The rear half of a sensor pod's skin must give way when the pod hits the ground at 15 m/s, and keep out spray. From the pod's centre, z points to the rear pole; the front half meets it at z = 0, with M3 bolts at radius 57.5 mm, at 45° and every 90° on. Springs pull 190 N on M3 eye bolts: one at the pole, z = 56 mm, and four radial ones in the seam, seated at radius 65 mm, at 0°, 90°, 180° and 270°. Their nuts have 4 mm barrels. Three cameras with 7 mm necks look out 35° above the seam at 68°, 188° and 308°, shoulders 56 mm from the centre. A 12 mm button and an 8 mm charging socket mount at z = 46.5 mm, x = 19 mm, y = 8 and −8.5 mm. Gas enters at 0°, 90° and 270°, through water-repellent mesh screens of 16.5 x 10.5 mm, glued over the vents from inside. Foam fills the inside round a 79 mm core. 200 a year.

The skin has to hold its shape and spread a blow into the foam, so it is TPU, 1.2 mm thick and 0.7 mm more toward the seam. It is moulded, and everything it can draws along the pole's axis. The camera funnels flare 56.5° from their sight lines, just more than the 55° between those lines and the pole, so they need no slides. The radial eye holes cross the draw and are drilled.

An eye between two soft rims would pull them apart. Round 12 mm lugs therefore reach past the seam, inside those of the front half, and each eye's nut pins both. Its 4 mm barrel seals in a 3.7 mm hole.

Between eyes and bolts a 2 mm lip wedges into the front half against spray. Rings round the bolts locate the halves; one is 4 mm high and three are 1.5 mm, so they close one way only. A well sinks the button below the surface.

The model, in build123d:

```python
"""Rear shell."""

import functools
import math
from build123d import *

POD_R, POD_H = 62, 56
WALL = 1.2  # a skin over the foam liner
RIM_MORE, RIM_H = 0.7, 11  # it thickens toward the seam, where the eyes pull and the halves lap
LIP_T, LIP_H, LIP_LEAN = 1, 2, 0.2  # the rear half's lip wedges into a rebate of the front half, and keeps spray out
RIM_DRAFT = 1.5  # the dome's centre lies this far beyond the seam, for draft
SWELL, SWELL_H = 4, 22  # the anchors draw the soft shell out
POLE_R = 6
SEAM_SEAT, EYE_SEAT_D = 65, 12
LUG_LEAN, LUG_PLAY, SEAM_PAD_W = 2, 0.15, 17  # under each seat a lug of the front half laps one of the rear half; the eye passes through both, and pins the seam shut
EYE_GRIP = 3.2
EYE_PAD_W = 13
BARREL_D = 4
BARREL_GRIP = 0.3
SEAM_FLANGE = (10, 8)
LEDGE_T = 1.8  # on the rear half's pads; it keeps the oblong flanges from turning
SEAM_BOLT_R = 57.5
SCOOP_D = 9
SCOOP_Z = 7
BLEND_R, BLEND_AT = 15, (64, 135, 36)  # a shallow round dish at the head of one front scoop: its sphere's radius, and its centre's radius, angle and height
DOWEL_D, DOWEL_H = 5.6, (4, 1.5, 1.5, 1.5)  # rings round the bolts locate the halves; one is long, so that they shut in one position only
VENT_R, VENT_W, VENT_Z = 54.5, 6.5, 10
VENT_TOP, LAND_LEAN, LAND_W = 22, 20, 2.2  # a vent's floor and cheeks end in a leaning land, all round its window
PORT_TURN = -8  # of the cameras, against the anchors
PORT_RISE = math.degrees(math.atan(1 / math.sqrt(2)))  # six cameras look along the faces of a cube
PORT_ANGLES = (60, 180, 300)
PORT_TOP, PORT_D, PORT_FUNNEL_D, PORT_THROAT = 63, 23.5, 19.5, 58.8
PORT_FOOT, PORT_FOOT_R, PORT_APRON = 55, (15.5, 19.4), 4.6  # a port's ring runs out toward the seam, so that it draws from the mould
RIDGE_ARC, RIDGE_R, RIDGE_Z = 36, 63.2, (13, 21)  # its face is upright
WELL, WELL_X, WELL_Z = (17.5, 33), 19, 46.5  # a well beside the rear pole sinks the button and the charging socket
BUTTON_Y = 8
BUTTON_D = 12
JACK_Y = -8.5
JACK_D = 8
PANEL_T = 2.5
DRAFT = 1  # degrees, on vents and well; scoops, bosses and seam pads have half
CAMERA_SEAT = 56
CAMERA_W = 9
LENS_NECK = 7
LENS_GRIP = 0.2
LINER_PLAY = 0.3
UP = (Align.CENTER, Align.CENTER, Align.MIN)
DOWN = (Align.CENTER, Align.CENTER, Align.MAX)
Y = Vector(0, 1, 0)
Z = Vector(0, 0, 1)
QUARTERS = range(0, 360, 90)


def polar(r, angle, z=0):
    return Vector(r * math.cos(math.radians(angle)), r * math.sin(math.radians(angle)), z)


def facing(origin, z_dir, x_dir):
    return Plane(origin=origin, x_dir=x_dir, z_dir=z_dir).location


def port(angle):
    """A camera's frame: z is its line of sight from the pod's centre, and y leans to the pole."""
    return Rot(0, 0, angle) * facing((0, 0, 0), polar(math.cos(math.radians(PORT_RISE)), 0, math.sin(math.radians(PORT_RISE))), Y)


def shell_ports(rear):
    return [port(a + (-PORT_TURN if rear else PORT_TURN)) for a in PORT_ANGLES]


def shell_bolts():
    return [Pos(polar(SEAM_BOLT_R, a)) for a in range(45, 360, 90)]


def dome_height(wall):
    return (POD_H - wall + RIM_DRAFT) / math.sqrt(1 - (POLE_R / (POD_R - wall)) ** 2)


def dome_outline(wall, z, inset=0):
    """The dome's section at a height: a circle that swells toward each anchor."""
    radius = (POD_R - wall) * math.sqrt(1 - ((z + RIM_DRAFT) / dome_height(wall)) ** 2) - inset
    if wall:
        radius -= RIM_MORE * math.exp(-(z / RIM_H) ** 2)
    swell = SWELL * math.exp(-((z + wall / 2) / SWELL_H) ** 2)
    points = [polar(radius + swell * math.cos(math.radians(2 * a)) ** 4, a, z) for a in range(40, 400, 10)]
    return Wire([Edge.make_spline(points, periodic=True, parameters=list(range(37)))])


@functools.cache
def dome(wall=0):
    """The half's outer body: a flattened sphere that swells toward each anchor in the seam. With a wall, the hollow in it, which reaches past the seam."""
    height = dome_height(wall)
    low, high = math.asin((RIM_DRAFT - wall / 2) / height), math.acos(POLE_R / (POD_R - wall))
    return Solid.make_loft([dome_outline(wall, height * math.sin(low + (high - low) * k / 12) - RIM_DRAFT) for k in range(13)])


@functools.cache
def port_ring():
    with BuildPart() as p:
        with BuildSketch(Plane.XY.offset(PORT_FOOT)):
            with Locations((0, -PORT_APRON)):
                Ellipse(*PORT_FOOT_R)
        with BuildSketch(Plane.XY.offset(PORT_TOP)):
            Circle(PORT_D / 2)
        loft()
        fillet(p.faces().sort_by(Axis.Z)[-1].edges(), 1.5)
    return p.part


@functools.cache
def port_funnel():
    """So flat that it draws along the pole's axis."""
    r, flare = (LENS_NECK - LENS_GRIP) / 2, (PORT_FUNNEL_D - LENS_NECK + LENS_GRIP) / 2 / (PORT_TOP - PORT_THROAT)
    with BuildPart() as p:
        with Locations((0, 0, PORT_THROAT)):
            Cone(r, PORT_FUNNEL_D / 2 + flare, PORT_TOP - PORT_THROAT + 1, align=UP)
    return p.part


@functools.cache
def lens_hole():
    with BuildPart() as p:
        with Locations((0, 0, CAMERA_SEAT)):
            Cylinder((LENS_NECK - LENS_GRIP) / 2, PORT_THROAT - CAMERA_SEAT, align=UP)
    return p.part


@functools.cache
def camera_seat():
    with BuildPart() as p:
        with Locations((0, 0, CAMERA_SEAT)):
            Cone(CAMERA_W - 1, CAMERA_W + 7, 5, align=UP)
    return p.part


@functools.cache
def shell_body(rear):
    """The dome with its three port rings, and on the rear half a ridge under one of them."""
    with BuildPart() as p:
        add(dome())
        with Locations(*shell_ports(rear)):
            add(port_ring())
        if rear:
            with BuildSketch(Plane.XZ.rotated((0, 0, 180 - RIDGE_ARC / 2))):
                low, high = RIDGE_Z
                Polygon((VENT_R, low - 4), (RIDGE_R - 3, low - 4), (RIDGE_R, low), (RIDGE_R - 0.3, high - 1), (RIDGE_R - 1.3, high), (VENT_R, high + 1), align=None)
            revolve(axis=Axis.Z, revolution_arc=RIDGE_ARC)
    return p.part


def vents(rear):
    return [Rot(0, 0, a) for a in QUARTERS if not (rear and a == 180)]


def land():
    """The middle of a vent's window; z points into the pod."""
    half = (VENT_TOP - VENT_Z) / 2
    return Pos(VENT_R + half * math.tan(math.radians(LAND_LEAN)), 0, VENT_Z + half) * Rot(0, -90 - LAND_LEAN, 0)


@functools.cache
def vent_cheeks():
    with BuildPart() as p:
        with BuildSketch(Plane.XY.offset(VENT_Z - LAND_W)):
            with Locations((VENT_R - LAND_W, 0)):
                Rectangle(POD_R + SWELL - VENT_R + LAND_W, VENT_W + 2 * LAND_W, align=(Align.MIN, Align.CENTER))
        extrude(amount=VENT_TOP, taper=-DRAFT)
        split(bisect_by=Plane(land()), keep=Keep.BOTTOM)
    return p.part


@functools.cache
def pole_pad():
    with BuildPart() as p:
        with Locations((0, 0, POD_H - EYE_GRIP)):
            Cone(EYE_PAD_W / 2, EYE_PAD_W / 2 + EYE_GRIP, EYE_GRIP, align=UP)
    return p.part


@functools.cache
def seam_pads(thick=EYE_GRIP, wide=SEAM_PAD_W, foot=-1):
    with BuildPart() as p:
        with BuildSketch(Plane.XY.offset(foot)):
            with Locations(*(Rot(0, 0, a) * Pos(SEAM_SEAT - thick, 0) for a in QUARTERS)):
                Rectangle(2 * thick, wide, align=(Align.MIN, Align.CENTER))
        extrude(amount=POD_H, taper=-DRAFT / 2)
    return p.part


@functools.cache
def shell_room(rear):
    """The hollow, less the bolts' bosses, the eyes' pads and ledges, the vents' cheeks, the cameras' flat seats and the well's floor"""
    with BuildPart() as p:
        add(dome(WALL))
        with BuildSketch(Plane.XY.offset(-1)):
            with Locations(*shell_bolts()):
                Circle(SCOOP_D / 2 + WALL)
        extrude(amount=POD_H, taper=-DRAFT / 2, mode=Mode.SUBTRACT)
        add(seam_pads(), mode=Mode.SUBTRACT)
        with Locations(*vents(rear)):
            add(vent_cheeks(), mode=Mode.SUBTRACT)
        add(pole_pad(), mode=Mode.SUBTRACT)
        with Locations(*shell_ports(rear)):
            add(camera_seat(), mode=Mode.SUBTRACT)
        if rear:
            add(seam_pads(EYE_GRIP + LEDGE_T, EYE_PAD_W, SEAM_FLANGE[1] / 2 + LUG_PLAY), mode=Mode.SUBTRACT)
            with BuildSketch(Plane.XY.offset(WELL_Z - PANEL_T)):
                with Locations((WELL_X, 0)):
                    RectangleRounded(WELL[0] + 2 * WALL, WELL[1] + 2 * WALL, 4 + WALL)
            extrude(amount=POD_H - WELL_Z + PANEL_T, taper=-DRAFT, mode=Mode.SUBTRACT)
        else:
            with Locations(polar(*BLEND_AT)):
                Sphere(BLEND_R + WALL, mode=Mode.SUBTRACT)
    return p.part


def panel_holes():
    return {"Power switch": (Pos(WELL_X, BUTTON_Y, WELL_Z), BUTTON_D), "Charge socket": (Pos(WELL_X, JACK_Y, WELL_Z), JACK_D)}


@functools.cache
def shell_scoops(rear):
    """What is sunk in from the pole's side: the bolts' scoops, the gas vents and the well."""
    with BuildPart() as p:
        with BuildSketch(Plane.XY.offset(SCOOP_Z)):
            with Locations(*shell_bolts()):
                Circle(SCOOP_D / 2)
        extrude(amount=POD_H - SCOOP_Z, taper=-DRAFT / 2)
        with BuildSketch(Plane.XY.offset(VENT_Z)):
            with Locations(*(vent * Pos(VENT_R + 8, 0) for vent in vents(rear))):
                SlotOverall(16, VENT_W)
        extrude(amount=POD_H - VENT_Z, taper=-DRAFT)
        if rear:
            with BuildSketch(Plane.XY.offset(WELL_Z)):
                with Locations((WELL_X, 0)):
                    RectangleRounded(*WELL, 4)
            extrude(amount=POD_H - WELL_Z, taper=-DRAFT)
        else:
            with Locations(polar(*BLEND_AT)):
                Sphere(BLEND_R)
    return p.part


def seam_seats():
    return [facing(polar(SEAM_SEAT, a), polar(1, a), Z) for a in QUARTERS]


@functools.cache
def shell_lugs(rear, recess=False):
    """A half's four round lugs past the seam, or its recesses for the other half's. Each takes half of the pad's thickness, the front ones outside, and thins toward its tip"""
    lap = Plane(Pos(SEAM_SEAT - EYE_GRIP / 2, 0) * Rot(0, 90 + (LUG_LEAN if rear else -LUG_LEAN), 0))
    with BuildPart() as lug:
        with BuildSketch(Plane.YZ.offset(lap.origin.X)):
            Circle(EYE_SEAT_D / 2 + (LUG_PLAY if recess else 0))
        extrude(amount=EYE_GRIP if recess else EYE_GRIP / 2, both=True)
        split(bisect_by=Plane.XY, keep=Keep.TOP if recess else Keep.BOTTOM)
        split(bisect_by=lap, keep=Keep.TOP if rear == recess else Keep.BOTTOM)
    with BuildPart() as p:
        with Locations(*(Rot(0, 0, a) for a in QUARTERS)):
            add(lug.part)
    return p.part


@functools.cache
def shell_holes(rear):
    """What opens toward the seam: the holes of the bolts, the pole's eye and the well, and seats and the lugs' recesses for four eyes."""
    bore = (BARREL_D - BARREL_GRIP) / 2
    with BuildPart() as p:
        for bolt, dowel in zip(shell_bolts(), dowel_heights(rear)):
            with Locations(bolt * Pos(0, 0, -dowel * rear)):
                Cone(1.8, 1.65, SCOOP_Z + dowel * rear, align=UP)
                if not rear:
                    Cone(DOWEL_D / 2 + 0.15, DOWEL_D / 2 + 0.05, dowel + 0.3, align=UP)
        with Locations((0, 0, POD_H)):
            Cone(bore + 0.08, bore, EYE_GRIP, align=DOWN)
        with Locations(*seam_seats()):
            Cylinder(EYE_SEAT_D / 2, 2, align=UP)
        add(shell_lugs(rear, recess=True))
        for place, d in panel_holes().values() if rear else ():
            with Locations(place):
                Cone(d / 2 + 0.15, d / 2 + 0.1, PANEL_T, align=DOWN)
    return p.part


def dowel_heights(rear):
    """For each bolt of a half, which sees the other half's bolts mirrored."""
    return [DOWEL_H[k] for k in ((1, 0, 3, 2) if rear else range(4))]


@functools.cache
def shell_dowels():
    with BuildPart() as p:
        for bolt, dowel in zip(shell_bolts(), dowel_heights(rear=True)):
            with Locations(bolt):
                Cone(DOWEL_D / 2 - 0.1, DOWEL_D / 2, dowel, align=DOWN)
    return p.part


@functools.cache
def shell_lap(rear):
    """The rear half's lip, or the front half's rebate for it. It runs from each eye's pad to the next bosses, whose broad faces the bolts squeeze"""
    tip, play = (-LIP_H, LINER_PLAY) if rear else (LIP_H + LINER_PLAY, 0.1)
    ring = lambda root, end: [Face(dome_outline(WALL, 0, root)), Pos(0, 0, tip) * Face(dome_outline(WALL, 0, end))]
    outside, inside = ring(-LIP_T, LIP_LEAN - LIP_T), ring(-0.05, -0.1) if rear else ring(LIP_T, LIP_T)
    with BuildPart() as p:
        loft(outside, ruled=True)
        loft(inside, ruled=True, mode=Mode.SUBTRACT)
        with BuildSketch():
            with Locations(*shell_bolts()):
                Circle(SCOOP_D / 2 + WALL + play)
            with Locations(*(Rot(0, 0, a) * Pos(SEAM_SEAT, 0) for a in QUARTERS)):
                Rectangle(2 * (EYE_GRIP + LIP_T), SEAM_PAD_W + 2 * play)
        extrude(amount=tip, taper=-DRAFT, mode=Mode.SUBTRACT)
    return p.part


rear = True

with BuildPart() as p:
    add(shell_body(rear))
    add(shell_room(rear), mode=Mode.SUBTRACT)
    add(shell_scoops(rear), mode=Mode.SUBTRACT)
    with Locations(*shell_ports(rear)):
        add(port_funnel(), mode=Mode.SUBTRACT)
        add(lens_hole(), mode=Mode.SUBTRACT)
    if rear:
        add(shell_dowels())
    add(shell_lap(rear), mode=Mode.ADD if rear else Mode.SUBTRACT)
    add(shell_holes(rear), mode=Mode.SUBTRACT)
    add(shell_lugs(rear))
    with Locations(*seam_seats()):
        Hole((BARREL_D - BARREL_GRIP) / 2, EYE_GRIP + 1)

result = p.part
```
